We need the seal under the plastic cap that closes the elbow end of a robot's upper arm. Take the spigot's axis as datum. The housing has a flat seat round a spigot of 151.2 mm diameter, which has three flats, 74.45 mm from its axis, one behind each of the cap's screws. The cap's rim faces that seat, from 152.4 to 164 mm diameter, and stops 1.35 mm above it. The outermost 1.2 mm of the rim carries the remains of the moulding gate, which must not lift the seal. The cap's three screws enter from the side, so the fitter pushes the cap down by hand while he drives them; keep that push near 100 N. Dust and splashing water (IP54), 0 to 45 °C. The cap comes off for service. 400 a year.

A hand has to close this joint, so the seal must be soft: closed-cell foam, which keeps water out through its own thickness. A 2 mm sheet squeezed to 1.35 mm loses a third of its height, enough to follow a moulded rim. The bore is 151.6 mm, 0.2 mm clear of the spigot's round, so the spigot centres the ring. At the three flats the gap grows to 1.35 mm, which takes nothing from the foam under the rim. The outside is 160.6 mm. That ends 0.5 mm short of the band with the gate's remains. The ring is 4.5 mm wide, and the cap's rim presses on about 2,000 mm² of it; at 0.04 N/mm², usual for soft foam, closing it takes some 80 N. It is a flat ring with no holes, because the screws pass above it, and it is cut straight from sheet.

CAD program (FreeCAD, mm):

```python
"""Arm head gasket."""

import math

import FreeCAD as App
import Part
from FreeCAD import Vector

CAP_FOAM = 2  # closed-cell; some 80 N squeeze it to 1.35
CAP_GATE = 1.2  # the outer edge of the rim, which the gasket leaves free for the gate's vestige


class Cap:
    """A cap is round about a slanted axis through the middle of its barrel's ball end."""

    def __init__(self, barrel, seat, skirt):
        self.barrel = barrel  # diameter of the ball
        self.seat = seat  # seam, from the middle of the ball
        self.skirt = skirt  # width of the rim

    radius = property(lambda c: round(math.sqrt(c.barrel**2 / 4 - c.seat**2), 1))
    spigot = property(lambda c: round(2 * (c.radius - c.skirt) - 1.2, 1))


HEAD_CAP = Cap(barrel=168, seat=18, skirt=5.8)


def make_cap_gasket(c):
    gasket = Part.makeCylinder(c.radius - CAP_GATE - 0.5, CAP_FOAM)
    bore = Part.makeCylinder(c.spigot / 2 + 0.2, CAP_FOAM + 2, Vector(0, 0, -1))
    return gasket.cut(bore)


result = make_cap_gasket(HEAD_CAP)
Part.show(result)
```
